A hand-cranked vacuum lift has a carriage that slides on two upright rods. Design the bearing for each rod; it must also stop the lift at both ends.

Datum: the carriage's underside at its lowest position. The carriage plate is 13 thick with a 16 bore. The rod is ground to 11.96. A fixed base lies at z -20 and a fixed top block at z 67. Travel between stops must be 50.

Air and weight pull the carriage with 205 N on a line 76 away from the lifting screw, so each of the two bearings takes a tilting moment of 7.8 N·m. Movement is slow, a few strokes an hour, in room air with PTFE grease. Tilt at the carriage shows up as swing of the wafer, so keep it small. Sixty a year.

The tilting moment asks for length. In the 13 mm plate alone the edge pressure would be 6 x 7,800 / (12 x 13²) = 23 MPa. I let the bush reach down to the base at z -20 and up to z 17, 37 in all. The pressure falls to 2.8 MPa, and the 0.04 play on the rod allows only about 1 mm of tilt in a metre.

Those same ends are the stops. The tail lands on the base at the bottom; the collar meets the top block after 67 - 17 = 50 of travel. No separate stop has to be set.

The seat is 16.03 for a press fit in the 16 bore, with a tapered start. The press closes the rod's bore by about 0.025 there, over half of the 0.04 play, so ream it back to 12 once the bush is in the plate. The tail is 15.8, so it passes through freely. A collar 19 across and 4 high rests on the plate and takes the upper stop's push.

Bronze CuSn12 runs well on a steel rod with little grease. It is all round, so it is turned.

The part in FreeCAD (millimetres):

```python
"""Guide bush. Its two ends are the lift's stops."""

import FreeCAD as App
import Part
from FreeCAD import Vector

LEAD_IN = 0.5  # chamfer where a bush, bearing or seal enters
BELLOWS_H = 20
CARRIAGE_T = 13
BUSH_COLLAR = 4
GUIDE_D = 12
GUIDE_BUSH_D = GUIDE_D + 4


def turned(*profile):
    """Revolves (diameter, height) points."""
    points = [Vector(d / 2, 0, z) for d, z in profile]
    section = Part.Face(Part.makePolygon(points + points[:1]))
    return section.revolve(Vector(0, 0, 0), Vector(0, 0, 1), 360)


tail, seat, collar = (GUIDE_BUSH_D + more for more in (-0.2, 0.03, 3))
bush = turned((GUIDE_D, -BELLOWS_H), (tail, -BELLOWS_H), (tail, 0), (seat, LEAD_IN), (seat, CARRIAGE_T), (collar, CARRIAGE_T),
              (collar, CARRIAGE_T + BUSH_COLLAR), (GUIDE_D, CARRIAGE_T + BUSH_COLLAR))

result = bush
Part.show(result)
```
